- Guides a cable through the hollow motor shaft of a small robot joint drive, so that the cable never touches the spinning shaft.
- Datum: the drive's mounting face, on its axis; positive toward the output.
- Output flange: 5.04 mm bore from −1.2 to 7.5. The part turns with it.
- Motor shaft: 5.6 mm bore, ending at −35.8, turning at up to 4,500 rpm.
- A plain bush in the shaft's rear end has a 5.1 mm bore and steadies the part.
- A circuit board's face lies at −38.5; the part must not touch it.
- Cable: 2.4 mm, threaded with its crimped contacts on.
- Greased gear alongside; no load but the cable's own.
- 150 a year.

Everything here is tight: the shaft's bore is 5.6 mm and the cable's contacts need as much room as they can get. A tube of 5 mm outside and 0.5 mm wall leaves a 4 mm way through, and 0.3 mm all round to the shaft. A plastic tube would need a thicker wall to stay as straight.

I cut it from drawn 304 stainless tube. That is a stock form with a smooth outside for the bush to run on, and it does not rust. It must be ordered as precision tube, 5 mm +0/−0.05 outside: common tube may run 0.1 mm over, and would then not enter the flange's 5.04 mm bore.

It is 44.1 mm long. The front 8.7 mm is bonded in the output flange and ends flush with it. The rear end stands 0.8 mm out of the shaft, so the cable leaves past the spinning edge, and stops 1.9 mm before the board. There are no steps or holes, so sawing and deburring finish it.

The model, in FreeCAD:

```python
"""Wire tube A."""

import FreeCAD as App
import Part
from FreeCAD import Vector

SPIGOT = 2
RECESS = 1.5
TUBE_WALL = 0.5
SENSOR_GAP = 1.4
RING_LIP = 0.5

plate = 3
gear = 10
seat_screw = 2
tube_d = 5
stack, winding = 6, 14
brake_length = 10
gap = 3.5

rise = plate + seat_screw + 0.5  # the output face clears the seat's screw heads
web = 2
floor = -gear + RECESS - web - 0.5  # behind the housing's bulkhead
back = floor - 2 - winding  # the housing's rear face
bed = back + (winding - stack) / 2 - brake_length  # the floor of the end shield; the brake's nose reaches in under the end windings
shield = bed - web
board = shield - gap
rings = board + SENSOR_GAP  # the face of the encoder rings

z0, z1 = rings + RING_LIP, rise + SPIGOT

outer = Part.makeCylinder(tube_d / 2, z1 - z0, Vector(0, 0, z0))
inner = Part.makeCylinder(tube_d / 2 - TUBE_WALL, z1 - z0 + 2, Vector(0, 0, z0 - 1))
tube = outer.cut(inner)

result = tube
Part.show(result)
```
